An outdoor transformer's steel enclosure needs a top that sheds rain and, while the unit stands upside down, holds liquid resin without leaking. Heights are from the unit's underside and depths from its centre. The walls below measure 185 × 159 mm outside and end at 275.3; behind them, from depth 79.5 to the building wall at 91.5, the back's webs and flanges end at 261. A lifting eye of 4.76 mm plate, 53 mm long, is welded upright at the centre and pulls up with 560 N, while cured resin bonds to the underside. One sealed weld all round joins the skirt to the walls and the back before the enclosure is coated; the resin is then poured 191 mm deep, far past the skirt's edge. Nothing here may come within 6.4 mm of the building wall, and 3,000 are needed a year.

Rain calls for an overlap outside the walls, so this is a shallow tray turned upside down, punched and folded from DC01. The sheet is 2.28 mm: the eye's plate is then about twice as thick, which can be fillet welded without burning through.

Inside the skirt it measures 186 × 160 mm, 0.5 mm a side over the walls for bend scatter. The walls' top edges seat in the 1.5 mm bends. The skirt is 17 mm high, so it covers the top 14 mm of wall and its rear edge stands on the back's webs at 261. That rear skirt stays 9.2 mm off the building wall.

Front and rear skirts run the full width over the ends of the side skirts and leave 0.2 mm at each corner. That is a narrow gap to weld shut, which the resin needs as much as the rain does. At the bends each corner also has a relief, 3.8 mm each way, which is drawn open and must be filled with weld too.

The model, in build123d:

```python
"""Cap, drawn upside down: z = 0 is its top face, at height 278 in the unit, and the skirt points up."""

from build123d import *

CAP_T = 2.28
BEND_R = 1.5
WIDTH = 185
DEPTH = 159
PLAY = 0.5  # between a wall and the skirt outside it: the bends' scatter
SKIRT = 17
CORNER_GAP = 0.2
CAP_LAP = CAP_T + CORNER_GAP
CAP_W, CAP_D = WIDTH + 2 * (PLAY + CAP_T), DEPTH + 2 * (PLAY + CAP_T)


def bent(points, t):
    """Section of a sheet of thickness t, bent along its middle line."""
    with BuildSketch() as section:
        with BuildLine():
            FilletPolyline(points, radius=BEND_R + t / 2)
        trace(line_width=t)
    return section.sketch


def channel(width, height, t):
    x = (width - t) / 2
    return bent([(-x, height), (-x, t / 2), (x, t / 2), (x, height)], t)


width = CAP_W
depth = CAP_D
height = SKIRT
t = CAP_T
lap = CAP_LAP

with BuildPart() as part:
    for plane, across, along in ((Plane.XZ, width, depth), (Plane.YZ, depth, width)):
        with BuildSketch(plane):
            add(channel(across, height, t))
        extrude(amount=along / 2 - t - BEND_R, both=True)
    with BuildSketch(Plane.XY.offset(t + BEND_R)):
        with GridLocations(width - t, 0, 2, 1):
            Rectangle(t, depth - 2 * (t + CORNER_GAP))
        with GridLocations(0, depth - t, 1, 2):
            Rectangle(width - 2 * (t + CORNER_GAP - lap), t)
    extrude(amount=height - t - BEND_R)

result = part.part
```
